- One of two lengthwise members that join the load-carrying cross member of a tracked carrier to its rear drive.
- Datum: the cross member's rear face; heights from the deck top. The cross member is 50 mm high and flush with the deck.
- At 590 mm, a 70 mm wide outrigger meets the outer face, and a tie of the same width passes underneath.
- From 625 mm rearward, a drive plate lies flat against the inner face, up to 6 mm below the deck top.
- Two 40 mm square rack posts stand on top, at 370 and 610 mm.
- A bearing flange begins at 801 mm; stay ahead of it.
- Load: 1,220 N m of bending at the front joint, from payload hanging ahead of the cross member.
- All joints are welded, and the frame is coated afterwards. Yearly need: 200.

A closed square tube suits a member that is welded on all four faces, and it needs only a saw cut and a vent hole. I choose S355 hollow section, 50 × 50 × 3 mm. Its height matches the cross member, so the deck stays flush, and its top is wide enough for the 40 mm posts.

With rounded corners the section modulus is about 7,790 mm³. The 1,220 N m at the front joint then gives 157 MPa, against a yield of 355.

The rail is 750 mm long. That gives the drive plate a 125 mm lap to weld along and leaves about 50 mm before the bearing flange.

Both ends are closed by welding, so a 4 mm vent in the underside, 225 mm from the front, lets the hot air out.

The part in build123d (millimetres):

```python
"""Main rail. x = 0 lies 410 ahead of the cross member's rear face, so the rail runs from x = 410 to 1160; z = 0 is the middle of its section, 25 below the deck top."""

from build123d import *

CARRIER_X = 635
FRAME_TUBE = (70, 50, 2.5)
RAIL_TUBE = (50, 50, 3)
RACK_TUBE = (50, 25, 2)
VENT_D = 4
BEAM_TOP = 235
DECK_TOP = BEAM_TOP + FRAME_TUBE[1]
CROSS_X = 375
CROSS_REAR = CROSS_X + FRAME_TUBE[0] / 2
RAIL_Y, RAIL_REAR = 255, 1160
RAIL_OUT = RAIL_Y + RAIL_TUBE[0] / 2
REAR_TIE_UNDER = 140
REAR_TIE_TOP = REAR_TIE_UNDER + RACK_TUBE[1]
VENTS = {"rail": CARRIER_X, "outrigger": RAIL_OUT + 40, "tie": 185, "rack post": DECK_TOP + 60, "carrier post": BEAM_TOP + 20, "brace": 70, "stop post": REAR_TIE_TOP + 12}  # along each tube
HIGH = (Align.CENTER, Align.CENTER, Align.MAX)


def corner_r(section):
    return 2 * section[2]


def tube_section(section):
    """A hollow section across x."""
    w, h, wall = section
    with BuildSketch(Plane.YZ) as sketch:
        RectangleRounded(w, h, corner_r(section))
        RectangleRounded(w - 2 * wall, h - 2 * wall, corner_r(section) - wall, mode=Mode.SUBTRACT)
    return sketch.sketch


section = RAIL_TUBE
start = CROSS_REAR
end = RAIL_REAR
holes = ()
d = 0
vent = VENTS["rail"]

with BuildPart() as tube:
    extrude(tube_section(section).moved(Pos(start, 0, 0)), end - start)
    if holes:
        with Locations(*[(x, 0) for x in holes]):
            Hole(d / 2)
    if vent is not None:
        with Locations((vent, 0)):
            Cylinder(VENT_D / 2, section[1], align=HIGH, mode=Mode.SUBTRACT)

result = tube.part
```
